- Fixed half of a drone arm's folding hinge.
- Datum: X outward along the arm's axis from the pivot, Z up. The upright M6 pivot is at Y -28.
- Inboard: a 40 mm tube ending at X -15, with holes for M3 screw tips at X -58 and -28, above and on both sides. Leads need a 30 mm passage.
- The 40 mm arm swings in from -Y. Its eye, 7.5 mm in radius, and two friction washers stack 40.14 mm high on the pivot. A 1,200 N spring squeezes them.
- A sleeve locks the arm by a right-hand thread: 49 mm, lead 7, 15 degree flanks, from X 15 to 50. The arm carries the thread below Y -7.2. The groove's middle passes +Y at X 43, within 2 degrees. The sleeve's cone closes on a nose from 45 to 44 mm, X 50 to 62.
- Two M3 x 6 screws go into the flange's +Y face, at X 2.5 and Z ±18.
- Locked bending: 62 N m from thrust.
- Rain, grit. 1,200 a year.

Socket, thread and nose share one axis, so I turn them from a 6061 profile, then mill the pivot side. The profile's flats clock the thread, so any arm continues it. Anodising slows the thread's wear by grit.

The socket is 46 mm outside and 52 mm deep, for bonding and six M3 screws. Beyond the flange, the cradle has a 40.2 mm bore and is open below Y -7. It still wraps past the arm's top and bottom, where thrust bears. With that opening, and its inner sides straight below Y 0, its section modulus is about 2,200 mm³, so 62 N m gives 28 MPa.

The ears stand 40.22 mm apart, 0.08 mm more than the stack. They are 4.9 mm thick and need to bend only slightly before the spring's force reaches the washers. A pocket with 5.5 mm corners lets the eye turn between them. The lead passage is 32 mm. Shallow hollows on the gusset leave ribs.

The model, in CadQuery:

```python
"""Hinge body."""

import math
import cadquery as cq

PITCH = {3: 0.5, 4: 0.7, 5: 0.8, 6: 1.0}
PIVOT_OFF = 28
TUBE_D = 40
SOCKET_X, SOCKET_D, STUB_END, PASSAGE_D = -67, 46, -15, 32
GUSSET_X, FLANGE_X, FLANGE_HALF, EAR_R = -24, -3, 25, 8
CRADLE_D, CRADLE_X, OPEN_Y = 40.2, -0.3, -7
MOUTH_X, POCKET_X, POCKET_Y, POCKET_R = -3, -13.5, -14, 5.5
SPIGOT_D, SPIGOT_END, NOSE_D = 45, 62, 44
THREAD_D, THREAD_ROOT, THREAD_LEAD, THREAD_TIP, THREAD_ANGLE, THREAD_X = 49, 45.2, 7, 3.4, 30, (15, 50)
THREAD_PHASE_X = 43
HINGE_SCREWS_X, FLANGE_SCREW_Z, HINGE_SPOT = (-58, -28), 18, (16, 0.8)
PIVOT_BORE = 6.1
RIB_DEPTH = 1.5


def block(xs, ys, zs):
    """A box between three pairs of coordinates."""
    size = [abs(b - a) for a, b in (xs, ys, zs)]
    return cq.Workplane("XY").box(*size).translate(tuple(sum(pair) / 2 for pair in (xs, ys, zs)))


def turned(points):
    """Revolves a profile of (diameter, station) about X."""
    flat = [(s, d / 2) for d, s in points]
    return cq.Workplane("XZ").polyline(flat).close().revolve(360, (0, 0), (1, 0))


def drilled(at, along, d, depth):
    return cq.Workplane(cq.Plane(origin=at, normal=along)).circle(d / 2).extrude(depth)


def tapped(at, along, d, depth):
    """A blind thread, drilled three pitches deeper."""
    return drilled(at, along, d, depth).union(drilled(at, along, d - PITCH[d], depth + 3 * PITCH[d]))


HINGE_SCREW_WAYS = [(0, 0, 1), (0, 1, 0), (0, -1, 0)]
FLANGE_SCREW_X = (FLANGE_X + EAR_R) / 2
SPIGOT_PROFILE = [(SPIGOT_D, THREAD_X[0]), (THREAD_D, THREAD_X[0]), (THREAD_D, THREAD_X[1] - 1), (SPIGOT_D, THREAD_X[1]), (NOSE_D, SPIGOT_END)]
SOCKET_PROFILE = [(SOCKET_D - 1, SOCKET_X), (SOCKET_D, SOCKET_X + 0.5), (SOCKET_D, GUSSET_X)]
SOCKET_BORE = [(TUBE_D + 1.1, SOCKET_X), (TUBE_D + 0.1, SOCKET_X + 0.5), (TUBE_D + 0.1, STUB_END)]
CRADLE_BORE = [(CRADLE_D, SPIGOT_END), (CRADLE_D, CRADLE_X), (PASSAGE_D + 2, CRADLE_X), (PASSAGE_D, CRADLE_X - 1)]


def thread_groove(body, tip_d, open_d, tip, first, turns):
    """Cuts a right-hand trapezoid groove along X; its middle passes +Y at x = first."""
    mouth = tip / 2 + abs(open_d - tip_d) / 2 * math.tan(math.radians(THREAD_ANGLE / 2))
    section = [(-tip / 2, tip_d / 2), (tip / 2, tip_d / 2), (mouth, open_d / 2), (-mouth, open_d / 2)]
    path = cq.Wire.makeHelix(THREAD_LEAD, THREAD_LEAD, tip_d / 2).moved(cq.Location(cq.Plane.named("YZ")))
    turn = cq.Workplane("XY").polyline(section).close().sweep(path, isFrenet=True)
    for k in range(turns):
        body = body.cut(turn.translate((first + k * THREAD_LEAD, 0, 0)))
    return body


def threaded_spigot():
    """The whole thread, which the hinge body and the arm share between them."""
    spigot = turned([(TUBE_D + 0.1, EAR_R), (SPIGOT_D, EAR_R), *SPIGOT_PROFILE, (TUBE_D + 0.1, SPIGOT_END)])
    return thread_groove(spigot, THREAD_ROOT, THREAD_D + 1, THREAD_TIP, THREAD_PHASE_X - 5 * THREAD_LEAD, 7)


ear_y, half = -PIVOT_OFF - EAR_R, FLANGE_HALF
part = (
    cq.Workplane("XY", origin=(0, 0, -half))
    .polyline([(EAR_R, half), (FLANGE_X, half), (FLANGE_X, 0), (GUSSET_X, 0), (GUSSET_X, -half), (FLANGE_X, ear_y + 0.6), (EAR_R, -PIVOT_OFF)])
    .close()
    .extrude(2 * half)
    .union(drilled((0, -PIVOT_OFF, -half), (0, 0, 1), 2 * EAR_R, 2 * half))
    .union(cq.Workplane("YZ", origin=(GUSSET_X, 0, 0)).circle(half).extrude(FLANGE_X - GUSSET_X))
    .union(turned([(0, SOCKET_X), *SOCKET_PROFILE, (0, GUSSET_X)]))
    .union(threaded_spigot())
    .cut(turned([(0, SOCKET_X), *SOCKET_BORE, (PASSAGE_D, STUB_END), *CRADLE_BORE[::-1], (0, SPIGOT_END)]))
)

# the side by which the arm swings in, and the room for its eye between the ears
part = part.cut(block((EAR_R, SPIGOT_END + 1), (ear_y, OPEN_Y), (-half, half)))
for x, y in ((MOUTH_X, 0), (POCKET_X, POCKET_Y)):
    part = part.cut(
        cq.Workplane("XZ", origin=(x + 50, y, 0))
        .rect(100, CRADLE_D + 0.02)
        .extrude(-ear_y + 1)
        .edges("|Y")
        .fillet(POCKET_R)
    )
part = part.cut(drilled((0, -PIVOT_OFF, -half), (0, 0, 1), PIVOT_BORE, 2 * half))

# hollows between the gusset's ribs
for x, y, length, angle in ((2, -11, 18, 90), (-6, -12, 18, 100), (-14, -13, 18, 115)):
    part = part.cut(cq.Workplane("XY", origin=(x, y, half)).slot2D(length, 4, angle).extrude(-RIB_DEPTH))

part = part.cut(drilled((sum(HINGE_SCREWS_X) / 2, 0, SOCKET_D / 2), (0, 0, -1), *HINGE_SPOT))
for x in HINGE_SCREWS_X:
    for way in HINGE_SCREW_WAYS:
        part = part.cut(drilled((x, 0, 0), way, 3, SOCKET_D))
for z in (-FLANGE_SCREW_Z, FLANGE_SCREW_Z):
    part = part.cut(tapped((FLANGE_SCREW_X, half, z), (0, -1, 0), 3, 7))

result = part
```
